Fingers and glue have to be kept out of the lifting head of a desktop robot, which slides along a beam. Take distances from the beam's front face and heights from the bench. The beam's top is at 413 mm. The mechanism reaches 69 mm forward, and a tool plate passes in front of the head at 80 mm. Over the beam the mechanism reaches 75 mm back, and a separate panel closes the rear there, with its outer face at 76 mm. Its frame plates are 113 mm wide, with M3 threads in both side edges: 8 mm forward at 335 mm height, and 23 mm forward at 499 mm. A tool carrier 38 mm wide sticks out through the front; its top rises to 340 mm and sinks to 234 mm. The bottom may hang down to 260 mm, and a separate cap of the same outline is welded on at 523 mm. 300 are needed a year.

Seen from the side, the space is an upturned L: shallow in front of the beam, deep above it. I fold it from one 1.5 mm DC01 sheet, 261 mm high, and powder coat it after the cap is welded on. A moulding of this size would need a large tool for 300 a year.

The cover is 118 mm wide, which leaves 1 mm a side over the plates for soft washers. Its front face lies 76 mm ahead of the beam, between mechanism and tool plate. Two 45° folds at each front corner replace a sharp edge with a 9 × 9 mm chamfer. Below 417 mm the sides are cut back to 3 mm short of the beam; above it they run on to the rear, 4 mm over the beam's top.

The front has a notch 44 mm wide up to 344 mm, so the carrier has 3 mm at each side and 4 mm above. Four 3.4 mm holes take the side screws.

The cover alone doesn't keep fingers out. With the carrier down, the notch stands open, 44 mm wide and 82 mm high, and so does the bottom; the carrier can then crush a finger as it rises to 4 mm below the notch's top edge. The carrier needs this way, so the cover can't close it, and fingers have to be stopped further out.

I therefore ask the robot's designer for a closed guard around the whole robot. Inside it is at least 900 mm wide, 900 mm deep and 700 mm high, which clears the table and the tools at the ends of their travel; the glue dispenser moves outside. The switch on its door has two contacts, wired in series with the two of the emergency stop: opening the door stops the drives, and closing it doesn't start them again. The robot's own start button and emergency stop end up inside, so the guard carries a second of each on its outside. The cover needs no change for this, but nobody may work with the robot until the guard and its switch are in place.

The part in build123d (millimetres):

```python
"""Head cover. The origin is the middle of the front face's lower edge; x runs across, y to the rear and z up.

The HEAD constants count heights from the bench, and depths from 358 mm ahead of the beam's front face.
"""

from build123d import *

SHEET = 1.5
BEND_R = 1.5
CLEARANCE = {2.5: 2.9, 3: 3.4, 4: 4.5, 5: 5.5, 6: 6.6}  # ISO 273, medium
HEAD_HALF, HEAD_Y0, HEAD_Y1, HEAD_Y2, HEAD_Z0, HEAD_Z1, HEAD_Z2, HEAD_CHAMFER = 59, 282, 355, 434, 262, 417, 536, 9
CROWN_H, HEAD_NOTCH_HALF, HEAD_NOTCH_Z, HEAD_SCREWS = 13, 22, 344, [(350, 335), (335, 499)]
UP = (0, 0, 1)
HIGH = (Align.CENTER, Align.CENTER, Align.MAX)
SIDES = (-1, 1)


def seats(points, way=UP, frame=Location()):
    return [frame * Plane(p, z_dir=way).location for p in points]


def area(x0, x1, y0, y1, r=0, mode=Mode.ADD):
    with Locations(((x0 + x1) / 2, (y0 + y1) / 2)):
        if r:
            RectangleRounded(abs(x1 - x0), abs(y1 - y0), r, mode=mode)
        else:
            Rectangle(abs(x1 - x0), abs(y1 - y0), mode=mode)


def block(x0, x1, y0, y1, z0, z1, mode=Mode.ADD):
    with Locations(((x0 + x1) / 2, (y0 + y1) / 2, (z0 + z1) / 2)):
        Box(abs(x1 - x0), abs(y1 - y0), abs(z1 - z0), mode=mode)


def drill(points, way, d, depth):
    """Holes in a face that looks along way."""
    with Locations(*seats(points, way)):
        Cylinder(d / 2, depth, align=HIGH, mode=Mode.SUBTRACT)


def folded(points, t=SHEET):
    """Section of a bent sheet that lies to the left of the line through the points."""
    line = [Vector(p) for p in points]
    lefts = [(b - a).normalized().rotate(Axis.Z, 90) for a, b in zip(line, line[1:])]
    pairs = list(zip([lefts[0], *lefts], [*lefts, lefts[-1]]))
    other = [p + (a + b) * (t / (1 + a.dot(b))) for p, (a, b) in zip(line, pairs)]
    with BuildSketch() as section:
        Polygon(*line, *other[::-1], align=None)
        for p, q, (a, b) in list(zip(line, other, pairs))[1:-1]:
            inner, outer = (q, p) if a.cross(b).Z > 0 else (p, q)
            fillet(section.vertices().sort_by_distance(inner)[0], BEND_R)
            fillet(section.vertices().sort_by_distance(outer)[0], BEND_R + t)
    return section.sketch


deep, c, high = HEAD_Y2 - HEAD_Y0, HEAD_CHAMFER, HEAD_Z2 - CROWN_H - HEAD_Z0
with BuildPart() as cover:
    extrude(folded([(-HEAD_HALF, deep), (-HEAD_HALF, c), (c - HEAD_HALF, 0), (HEAD_HALF - c, 0), (HEAD_HALF, c), (HEAD_HALF, deep)]), high)
    block(-HEAD_HALF, HEAD_HALF, HEAD_Y1 - HEAD_Y0, deep, 0, HEAD_Z1 - HEAD_Z0, Mode.SUBTRACT)  # it reaches back over the beam
    with BuildSketch(Plane.XZ):
        area(-HEAD_NOTCH_HALF, HEAD_NOTCH_HALF, -10, HEAD_NOTCH_Z - HEAD_Z0, 2)
    extrude(amount=-SHEET, mode=Mode.SUBTRACT)
    for s in SIDES:
        drill([(s * HEAD_HALF, y - HEAD_Y0, z - HEAD_Z0) for y, z in HEAD_SCREWS], (s, 0, 0), CLEARANCE[3], SHEET)

result = cover.part
```
